- A small robot's wheel is joined to its servo horn by two tapping screws from behind. This part holds each screw's far end, covers its point from children's fingers, and lets pupils see the wheel turn from across a table.
- Datum: outer face of the horn, on the screw's axis.
- The screw is 2.2 mm in diameter and stands 5 mm out of that face, point included.
- The wheel's drum wall is 5.0 mm from the axis at the face and leans away further out. The drum's mouth is 10.5 mm from the face; beyond it there is free room.
- The joint carries 9 N across the screw at stall.
- It must be easy to hold while the screw is tightened.
- 800 a year, with spares made by the schools.

A plain nut would leave the point bare, so the part is a PLA peg that the screw cuts its own thread into. The pilot hole is 1.76 mm across and 7 mm deep, 2 mm more than the screw needs, so the point never lifts the peg off the horn.

The foot is 8.2 mm across. That leaves 0.9 mm to the drum wall and gives 3.2 mm of plastic round the hole. Above it the peg narrows to 7.2 mm and ends in a 9.4 mm ball, centred 15 mm up. The ball stands outside the drum, where fingers can grip it and the turning can be seen.

It prints upright and solid round the screw, in 0.2 mm layers for the ball. The layers then lie across the screw's pull, which is acceptable for a joint that is tightened by hand.

The model, in OpenSCAD:

```openscad
// Screw cover. Ball-ended peg that is the nut of a wheel screw.

$fn = 96;
eps = 0.01;

lead_in = 0.4;
cover_d = 8.2;
cover_neck_d = 7.2;
cover_ball_d = 9.4;
cover_h = 15;
wheel_screw_d = 2.2;

ball = cover_ball_d / 2;
neck = cover_neck_d / 2;
neck_a = -acos(neck / ball);  // where the neck meets the ball
arc_steps = 48;

module cover_profile() {
    polygon(concat(
        [
            [0, 0],
            [cover_d / 2 - lead_in, 0],
            [cover_d / 2, lead_in],
            [cover_d / 2, cover_h / 3]
        ],
        [
            for (i = [0 : arc_steps])
                let (a = neck_a + (90 - neck_a) * i / arc_steps)
                [ball * cos(a), cover_h + ball * sin(a)]
        ]
    ));
}

module cover() {
    difference() {
        rotate_extrude() cover_profile();
        translate([0, 0, -eps])
            cylinder(d = 0.8 * wheel_screw_d, h = 7 + eps);
    }
}

cover();
```
